Two of these span the base of a desktop robot and carry its table drives and deck; 800 are needed a year. Sideways positions are from the middle, and the top face is the height datum.

- The side walls stand 636 mm apart. Their ledges rest on the top face, with two M6 threads each at ±305 mm, 20 mm apart across the member.
- Drives and deck also stand on the top face, with M5 threads on the centre line at ±35, ±111, ±165, ±241 and ±279 mm.
- Each of the two drives presses down with up to 170 N, at ±138 mm.
- Cables passing below leave 34 mm of height.
- All screws must be reachable from underneath with a plain hex key, and must not hang down among the cables.

Everything bolts to one flat face, so a stock 40 x 30 mm box tube of aluminium 6063-T6 with 3 mm walls will do, sawn to 635 mm and drilled in a jig. It needs no die and leaves 4 mm above the cables.

The screws sit inside the tube. The top wall has clearance holes, and under each is an 11 mm hole in the bottom wall that passes a 10 mm M6 head and the key. Nothing hangs below.

Two loads of 170 N, each 167 mm from a support, give 28 N m. Through a pair of holes the section modulus is about 2,700 mm³, so the stress is about 11 MPa. Stiffness is the weaker side: under the drives the tube sags about 0.26 mm. A deeper tube would cure that but would use up the height left for cables.

The part in build123d (millimetres):

```python
"""Cross member. X runs along it from the middle; Z = 0 is its mid-height, so the top face is Z = 15."""

import math
from itertools import product as combinations
from build123d import *

def both(size, middle=0):
    return (middle - size, middle + size)


def row(middle, pitch, count):
    return tuple(middle + pitch * (k - (count - 1) / 2) for k in range(count))


def grid(*axes):
    return list(combinations(*(a if isinstance(a, (tuple, list)) else (a,) for a in axes)))


def level(points, z):
    return [(p[0], p[1], z) for p in points]


PZ = (0, 0, 1)
NZ = (0, 0, -1)
CUT = Mode.SUBTRACT
CLEAR = {3: 3.4, 4: 4.5, 5: 5.5, 6: 6.6}
BASE_HALF = 350
SKIN = 3
SIDE_W = 32
INNER_HALF = BASE_HALF - SIDE_W
LEDGE_HOLE = 45
CROSS_W = 40
CROSS_H = 30
CROSS_BOLTS, KEY_HOLE = both(10), 11
LEDGE_Y = both(BASE_HALF - LEDGE_HOLE)
SADDLE_Z = 39
SADDLE_T = 7
SADDLE_L = 92
BELT_PITCH = 3
PITCH_LINE = 0.38
XY_TEETH = 20
MOTOR_HOLES = 47.14
STEADY_SCREWS = grid(23, both(5.5))
GUIDES = {12: dict(rail_h=8, height=13, under=3, width=27, length=34.7, pitch=25, holes=(15, 20), seat=3.5),  # MGN12C
          15: dict(rail_h=10, height=16, under=4, width=32, length=42.1, pitch=40, holes=(20, 25), seat=5.5)}  # MGN15C
FORK_LOCKS = (19, 28)
IDLER_TEETH = 20
ANCHOR_T = 8
ANCHOR_PAD = 3
ANCHOR_SCREWS = both(11)
BUFFERS = {"Buffer": (12, 20), "Z buffer": (10, 10)}
SENSOR_SCREWS = both(9.5)
FLAG_SCREWS = (8, 15)
FLAG_Z = BUFFER_Z = SADDLE_Z + SADDLE_T / 2


def pulley_radius(teeth):
    return round(teeth * BELT_PITCH / 2 / math.pi - PITCH_LINE, 2)


class Drive:
    """The layout of one belt axis along its travel: where the saddle stands and where its travel ends, and the places of its parts."""

    def __init__(self, **sizes):
        self.__dict__.update(sizes)
        self.guide = GUIDES[self.size]
        self.seat = SADDLE_Z - self.guide["height"]
        self.middle = sum(self.ends) / 2
        self.datum = self.rails[0] - self.size / 2
        self.radius = pulley_radius(self.teeth)
        self.fork = self.belt + self.radius - pulley_radius(IDLER_TEETH)  # the clamped strand runs parallel to the rails
        holes = row(0, self.guide["pitch"], self.rail_holes)[:(self.rail_holes + 1) // 2:self.every]
        self.rail_screws = grid(sorted({x for hole in holes for x in both(hole, self.middle)}), self.rails)
        self.block_screws = [p for x, y in grid(self.blocks, self.rails) for p in grid(both(self.guide["holes"][0] / 2, x), both(self.guide["holes"][1] / 2, y))]
        self.motor_screws = grid(both(MOTOR_HOLES / 2, self.motor), both(MOTOR_HOLES / 2, self.belt))
        self.steady_screws = [(self.motor + x, self.belt + y) for x, y in STEADY_SCREWS]
        self.lock_screws = grid([self.idler + x for x in FORK_LOCKS], self.fork)
        self.anchor_screws = grid([self.anchor + x for x in ANCHOR_SCREWS], self.belt + self.radius - ANCHOR_PAD - ANCHOR_T / 2)
        reach = SADDLE_L / 2 + BUFFERS[self.buffer][1]
        self.buffer_seats = (self.ends[0] - reach - self.pillars[0], self.ends[1] + reach + self.pillars[1])
        self.sensor_screws = grid([self.sensor + x for x in SENSOR_SCREWS], self.rails[-1])
        self.flag_screws = grid(self.home * SADDLE_L / 2, [self.rails[-1] + self.home * y for y in FLAG_SCREWS], FLAG_Z)


Y_DRIVE = Drive(stands=102, ends=(94, 400), size=12, rails=both(27), rail_l=405, rail_holes=16, every=2, blocks=both(23.5),
                teeth=XY_TEETH, belt=0, idler=36, motor=437, socket=-90, anchor=2, sensor=29, sensor_way=40, home=-1,
                buffer="Buffer", buffers=both(40.5), pillars=(20, 0))
TABLE_Y = 138
BED_HALF = 64
PLANK_HOLE = 39
OUTER_PLANK_W, MIDDLE_PLANK_W = INNER_HALF - TABLE_Y - BED_HALF, 2 * (TABLE_Y - BED_HALF)
OUTER_PLANK_Y = INNER_HALF - OUTER_PLANK_W / 2
PLANK_SCREWS_Y = [*both(MIDDLE_PLANK_W / 2 - PLANK_HOLE), *(y for m in both(OUTER_PLANK_Y) for y in both(OUTER_PLANK_W / 2 - PLANK_HOLE, m))]
BED_SCREWS_Y = [m + y for m in both(TABLE_Y) for y in Y_DRIVE.rails]


def facing(point, way):
    return Location(Plane(point, z_dir=way))


def block(xs, ys, zs, mode=Mode.ADD):
    with Locations((sum(xs) / 2, sum(ys) / 2, sum(zs) / 2)):
        Box(abs(xs[1] - xs[0]), abs(ys[1] - ys[0]), abs(zs[1] - zs[0]), mode=mode)


def drill(points, way, d, depth):
    """Holes into a face that looks along way."""
    with Locations(*[facing(p, way) for p in points]):
        Cylinder(d / 2, depth, align=(Align.CENTER, Align.CENTER, Align.MAX), mode=CUT)


with BuildPart() as piece:
    block(both(INNER_HALF - 0.5), both(CROSS_W / 2), both(CROSS_H / 2))
    block(both(INNER_HALF), both(CROSS_W / 2 - SKIN), both(CROSS_H / 2 - SKIN), CUT)
    for m, points in ((6, grid(LEDGE_Y, CROSS_BOLTS)), (5, grid(PLANK_SCREWS_Y + BED_SCREWS_Y, 0))):
        drill(level(points, CROSS_H / 2), PZ, CLEAR[m], SKIN)
        drill(level(points, -CROSS_H / 2), NZ, KEY_HOLE, SKIN)

result = piece.part
```
